A navigation lidar has to stand high above a driverless truck on a hollow post, with its cables inside; this piece forms the post's front and both sides, 150 a year. A flat rear plate closes it: take that plate's front face as x = 0, x forward, and the post's foot as height 0. The rear plate is 198 mm wide at the foot and 122 at the top, 1,429 mm up, where a head of about 11 kg is welded on. Cables enter through a slot in the foot, from x = 2 to 38 and 140 wide, and leave by a 60 mm hole centred at x = 36 in the head. At height 175 the post passes a notch in a cover, 200 wide and ending at x = 120. The top may move 2 mm when someone pulls it with 300 N.

Stiffness matters here, not strength, so the post is a closed box of thin plate. This piece is one blank of 4 mm S235, laser cut with tapered edges and bent twice into a channel. The cables' slot and hole both lie within it.

The foot is 200 mm wide and 120 deep, and the top 124 by 81, which still clears the 60 mm cable hole. The taper puts the metal where the bending moment is and keeps the head's support slim. Even if the whole post had only its top section, with I = 1.9 million mm⁴ including the rear plate, 300 N would move it by 300 x 1,429³ / (3 x 206,000 x 1.9 million) = 0.75 mm.

At the cover's notch it has about 5 mm of room in front and at each side. The bends have a 6 mm inner radius. The side edges stand 1 mm outside the rear plate, which leaves a step for the weld.

The model, in CadQuery:

```python
"""Post channel, drawn where it stands on the truck: the rear plate's front face is at x = -1186, the post's foot at z = 945."""

import cadquery as cq

SHELF_Z = 930
SEAM_X = -1190
POST_X, POST_T, POST_FOOT_T, POST_TOP = SEAM_X, 4, 15, 2374
POST_Z = SHELF_Z + POST_FOOT_T
POST_HALF, POST_FRONT = (100, 62), (-1066, -1105)  # at its foot and at its top


def post_body(inset, past):
    """The taper that the post's channel encloses, less inset."""
    ends = (POST_Z - past, POST_TOP + past)
    half, front = (
        [(a + (b - a) * (z - POST_Z) / (POST_TOP - POST_Z) - inset, z) for z in ends]
        for a, b in (POST_HALF, POST_FRONT)
    )
    back = [(POST_X + POST_T - past, z) for z in reversed(ends)]
    mirrored = [(-y, z) for y, z in reversed(half)]
    side = cq.Workplane("XZ").polyline(front + back).close().extrude(200, both=True)
    face = cq.Workplane("YZ").polyline(half + mirrored).close().extrude(-1400)
    return (
        side.intersect(face)
        .edges()
        .filter(lambda e: e.Length() > 1000 and e.Center().x > POST_X + 50)
        .fillet(6 + POST_T - inset)
    )


def make_post_channel():
    x0 = POST_X + POST_T
    bounds = cq.Workplane("XY", origin=(x0, 0, POST_Z)).box(
        -x0, 400, POST_TOP - POST_Z, centered=(False, True, False)
    )
    return post_body(0, 10).cut(post_body(POST_T, 20)).intersect(bounds)


result = make_post_channel()
```
